- Closes the end of a ball screw slide away from the motor. Datum: x 0 at the joint with the base, +x into the base; z 0 at the mounting face. Screw axis at z 31.
- Base: M4 screws at y ±30, z 7 and 28.5; 4 mm pins project 5 mm at y ±12, z 5.5. The screw must centre this part.
- Screw: its end is at x 16. Its bearing, 26 mm outside, spans x 19 to 27 and must be free to slide.
- Stop pad: seats at x 35 round the axis, with a 26 mm spigot 4 mm long and a barb of 26.8 mm.
- Inside the base: channel 51 wide, floor z 11; cover slot 21.6 wide.
- A dust strip is clamped at z 53.7 by M3 screws at x 8, y ±7.
- Thrust on the stop 1,080 N; chips outside. 1,000 a year.

Bearing, stop and strip all need support inside the base, so a 35 mm boss grows from the cover in one piece of 6061, milled, bored and painted.

A single 26 mm bore, 22 mm deep, serves both bearing and stop. It has no shoulder against the bearing, which can slide as the screw warms, and its blind end keeps chips out. A groove near its mouth takes the stop's barb. The bore is drawn at the bearing's own size: it must be made to H7 and masked from the paint, or the bearing will stick.

The boss is 44 mm wide and starts at z 13, clear of the channel. Its 20.6 mm rib passes up through the slot to the strip.

Thrust acts above the upper screws. About the lower pair, each upper M4 carries 1,080 × 24 / 21.5 / 2 = 603 N, or 69 MPa. Pin holes of 4.3 mm leave the screw free to centre the part.

Outside, the cover is 17 mm thick at the foot and its face curves back toward the top; each side has a shallow notch.

The part in CadQuery (millimetres):

```python
"""Front cover. Origin: on the mounting face, under the joint with the base; the boss points to +x."""

import math
import cadquery as cq

STROKE = 200
OVERTRAVEL = 5
TRAVEL = STROKE / 2 + OVERTRAVEL  # from mid stroke to either stop
CARRIAGE_X = -5  # mid stroke
AXIS_Z = 31
PITCH = {2: 0.4, 2.5: 0.45, 3: 0.5, 4: 0.7, 5: 0.8, 8: 1.25}
CLEAR = {2.5: 2.7, 3: 3.4, 4: 4.5, 5: 5.5}
COUNTERBORE = {4: 7.5, 5: 9.5}
LEAD_IN = 0.5  # chamfer at seats and spigots
MOUTH = 0.3  # chamfer at small holes
BASE_L = 430
BASE_END = BASE_L / 2
END_HOLES = [(y, z) for y in (-30, 30) for z in (7, 28.5)]
DOWELS = [(-12, 5.5), (12, 5.5)]
DOWEL_HOLE = 5.5
DOWEL_SLIP = 4.3  # the dowels carry and clock the end pieces, and leave the screw 0.15 each way to centre them
BLOCK_L = 90
BLOCK_END = BLOCK_L / 2
FLANGE_T = 10
SUPPORT_D = 26
HOUSING_Z = 1
BOSS_W, BOSS_Z, BOSS_TOP, BOSS_R, RIB_W, RIB_R = 44, 13, 45, 3, 20.6, 6
HOUSING_BOSS_L = 26.5
RETAINER_T = 8
RETAINER_GAP = 0.5  # between the bearing housing at the motor end and the flange of its bearing retainer
RETAINER_X = BASE_END - HOUSING_BOSS_L - RETAINER_GAP
BARB_H, BARB_AT, BARB_GROOVE_W, BARB_PLAY = 0.4, 2, 2.5, 0.2
BARB_GROOVE_D, BARB_GROOVE_FLOOR = SUPPORT_D + 2 * (BARB_H + BARB_PLAY), BARB_AT - BARB_PLAY + BARB_GROOVE_W
STOP_X = CARRIAGE_X + TRAVEL + BLOCK_END + FLANGE_T
STOP_L = RETAINER_X - RETAINER_T - STOP_X
FRONT_T, FRONT_W, FRONT_TOP, FRONT_R, FRONT_EDGE = 17, 73, 54, 3.5, 3
NOSE_R, NOSE_Z = 130, 14  # above this height the face curves back
NOTCH_L, NOTCH_Z, NOTCH_H, NOTCH_DEPTH = 6, 18, 10, 1.5
FRONT_BOSS_L = BASE_END + CARRIAGE_X - TRAVEL - BLOCK_END - STOP_L
SUPPORT_DEPTH, FRONT_SCREW_SEAT = 22, 8
STRIP_T = 0.1
STRIP_Z = 53.7
STRIP_TAKE_UP = 1.5  # each way: the front clamp slides on its slots and draws the strip to 5 N by its turned-up end
HOOK_R = 0.4
CLAMP_L = 12
CLAMP_SCREW_Y = 7
STRIP_ENDS = {-1: -BASE_END + STRIP_TAKE_UP + STRIP_T + HOOK_R, 1: BASE_END}  # of its flat part
CLAMP_X = {end: x - end * CLAMP_L / 2 for end, x in STRIP_ENDS.items()}
CLAMP_TAP = 5.5
SIDES = (-1, 1)


def across(x, way=1):
    """The plane across the travel at x, facing that way; its coordinates are (way * y, z)."""
    return cq.Workplane(cq.Plane(origin=(x, 0, 0), xDir=(0, way, 0), normal=(way, 0, 0)))


def tap_drill(d):
    return round(20 * (d - PITCH[d])) / 20


def drill_depth(d, depth):
    return depth + 1.6 * PITCH[d]


def front_boss():
    """The boss inside the body: its rib rises between the side covers and carries the strip's end."""
    half = [(BOSS_W / 2, BOSS_Z), (BOSS_W / 2, BOSS_TOP), (RIB_W / 2, BOSS_TOP), (RIB_W / 2, STRIP_Z)]
    rib_foot = cq.selectors.BoxSelector(
        (0, -RIB_W / 2 - 1, BOSS_TOP - 1), (FRONT_BOSS_L, RIB_W / 2 + 1, BOSS_TOP + 1)
    )
    return (
        across(0)
        .polyline(half + [(-y, z) for y, z in reversed(half)])
        .close()
        .extrude(FRONT_BOSS_L)
        .edges("|X")
        .edges(rib_foot)
        .fillet(RIB_R)
        .edges("|X and (<Y or >Y)")
        .fillet(BOSS_R)
    )


def clamp_threads(end):
    """Where the strip's clamp screws enter that end piece."""
    return [(CLAMP_X[end] - end * BASE_END, side * CLAMP_SCREW_Y) for side in SIDES]


nose = (
    cq.Workplane("XZ")
    .moveTo(NOSE_R - FRONT_T, 0)
    .lineTo(-FRONT_T, 0)
    .lineTo(-FRONT_T, NOSE_Z)
    .tangentArcPoint((NOSE_R, NOSE_R))
    .close()
    .extrude(FRONT_W, both=True)
)
cover = (
    across(0)
    .center(0, (HOUSING_Z + FRONT_TOP) / 2)
    .rect(FRONT_W, FRONT_TOP - HOUSING_Z)
    .extrude(-FRONT_T - 1)
    .edges("|X")
    .fillet(FRONT_R)
    .intersect(nose)
)
cover = (
    cover.edges()
    .filter(lambda e: e.BoundingBox().xmax < -1 and not math.isclose(e.Length(), FRONT_W, abs_tol=1e-3))
    .fillet(FRONT_EDGE)
)

notches = (
    across(0)
    .pushPoints([(side * (FRONT_W + NOTCH_H - 2 * NOTCH_DEPTH) / 2, NOTCH_Z) for side in SIDES])
    .rect(NOTCH_H, NOTCH_H)
    .extrude(-NOTCH_L)
    .edges("|X")
    .fillet(2)
)
cover = cover.cut(notches).union(front_boss())

# the seat of the stop pad, with the groove for its barb
barb_groove = (
    across(FRONT_BOSS_L - BARB_GROOVE_FLOOR)
    .center(0, AXIS_Z)
    .circle(BARB_GROOVE_D / 2)
    .extrude(BARB_GROOVE_W)
)
cover = (
    cover.copyWorkplane(across(FRONT_BOSS_L))
    .pushPoints([(0, AXIS_Z)])
    .cskHole(SUPPORT_D, SUPPORT_D + 2 * LEAD_IN, 90, depth=SUPPORT_DEPTH)
    .cut(barb_groove)
)

cover = (
    cover.copyWorkplane(across(0))
    .pushPoints(DOWELS)
    .cskHole(DOWEL_SLIP, DOWEL_SLIP + 2 * MOUTH, 90, depth=DOWEL_HOLE)
    .copyWorkplane(across(-FRONT_T, -1))
    .pushPoints(END_HOLES)
    .cboreHole(CLEAR[4], COUNTERBORE[4], FRONT_T - FRONT_SCREW_SEAT, depth=FRONT_T)
    .copyWorkplane(cq.Workplane("XY", origin=(0, 0, STRIP_Z)))
    .pushPoints(clamp_threads(-1))
    .cboreHole(tap_drill(3), 3, CLAMP_TAP, depth=drill_depth(3, CLAMP_TAP))
)

result = cover
```
